Two slim pinion shafts, 38 mm apart, drive the last two axes of a welding robot, and each needs a spur wheel that takes its motion from a 21-tooth gear of module 1 on an axis 25 mm away. Counting from the face of the shaft's rear bearing, whose inner ring is 19 mm across, a fixed plate with a 24 mm hole lies from 1.2 to 7.1 mm, the driving teeth from 8 to 19 mm, and the shaft is 14 mm thick up to 17 mm, with a 5 mm key from 2 to 16 mm, and then has an M12 × 1 thread for a locknut; the pocket's walls are 17.5 mm from the axis. Peak torque is 2.6 N m, speed up to 3,260 rpm, in oil, and at two to a robot 3,000 wheels are needed a year.

An axis distance of 25 mm and module 1 leave 29 teeth beside the driver's 21. The 31 mm tip diameter clears the pocket's walls by 2 mm and the neighbouring wheel by 7 mm. The tooth load is small, 2.6 / 0.0145 = 180 N, but the wheel runs fast. It is hobbed from 16MnCr5 and case-hardened, and the bore is ground afterwards.

The teeth are 9 mm wide, from 9 to 18 mm, inside the driver's 11 mm, so small errors along the shaft don't shorten the contact. A 22 mm hub passes through the plate's 24 mm hole. Its last millimetre is turned down to 18 mm, so it presses only on the bearing's inner ring. The keyway runs right through and opens this thin nose on one side.

The wheel ends 1 mm past the 14 mm part of the shaft, so the locknut clamps wheel and bearing together.

CAD program (CadQuery, mm):

```python
"""Wrist wheel.

Z runs along the shaft toward the rear bearing, whose face lies at z = 851; a place d mm from that face is at z = 851 - d.
"""

import math
import cadquery as cq

LEAD_IN = 0.5
BACKLASH = 0.05
KEY_RISE = {3: 1.4, 5: 2.3, 6: 2.8, 8: 3.3, 10: 3.3}  # DIN 6885: depth of the hub's keyway
BEAM_X = 850

module, teeth = 1, 29
start, teeth_end, end = 833, 842, BEAM_X + 1
rim, hub, collar, bore = 31 / 2, 22 / 2, 18 / 2, 14 / 2  # radii
key = 5


def turned_blank():
    """A profile of (radius, z) revolved about Z, with its outer corners chamfered."""
    profile = [
        (bore + LEAD_IN, start),
        (rim - LEAD_IN, start),
        (rim, start + LEAD_IN),
        (rim, teeth_end - LEAD_IN),
        (rim - LEAD_IN, teeth_end),
        (hub, teeth_end),
        (hub, BEAM_X - LEAD_IN),
        (hub - LEAD_IN, BEAM_X),
        (collar, BEAM_X),
        (collar, end),
        (bore + LEAD_IN, end),
        (bore, end - LEAD_IN),
        (bore, start + LEAD_IN),
    ]
    return cq.Workplane("XZ").polyline(profile).close().revolve(360, (0, 0, 0), (0, 1, 0))


def toothed_bar():
    """Involute teeth of 20 degrees; a tooth lies on +X."""
    pitch = module * teeth / 2
    base = pitch * math.cos(math.radians(20))
    root, tip = pitch - 1.25 * module, pitch + 1.05 * module
    foot, step = max(base, root), 2 * math.pi / teeth
    radii = [foot + (tip - foot) * f for f in (0, 0.12, 0.35, 0.65, 1)]

    def involute(r):
        a = math.acos(min(base / r, 1))
        return math.tan(a) - a

    def half(r):
        return module * (math.pi / 2 - BACKLASH) / (2 * pitch) + involute(pitch) - involute(r)

    def on(r, side, k):
        angle = k * step + side * half(r)
        return (r * math.cos(angle), r * math.sin(angle))

    outline = cq.Workplane("XY", origin=(0, 0, start - 1)).moveTo(*on(root, -1, 0))
    for k in range(teeth):
        if k:
            outline = outline.lineTo(*on(root, -1, k))
        rising = [on(r, -1, k) for r in radii]
        falling = [on(r, 1, k) for r in reversed(radii)]
        outline = (
            outline.lineTo(*rising[0])
            .spline(rising[1:], includeCurrent=True)
            .lineTo(*falling[0])
            .spline(falling[1:], includeCurrent=True)
            .lineTo(*on(root, 1, k))
        )
    return outline.close().extrude(end - start + 2)


keyway = cq.Workplane("XY", origin=(0, 0, start)).box(
    bore + KEY_RISE[key], key, end - start, centered=(False, True, False)
)

result = turned_blank().intersect(toothed_bar()).cut(keyway)
```
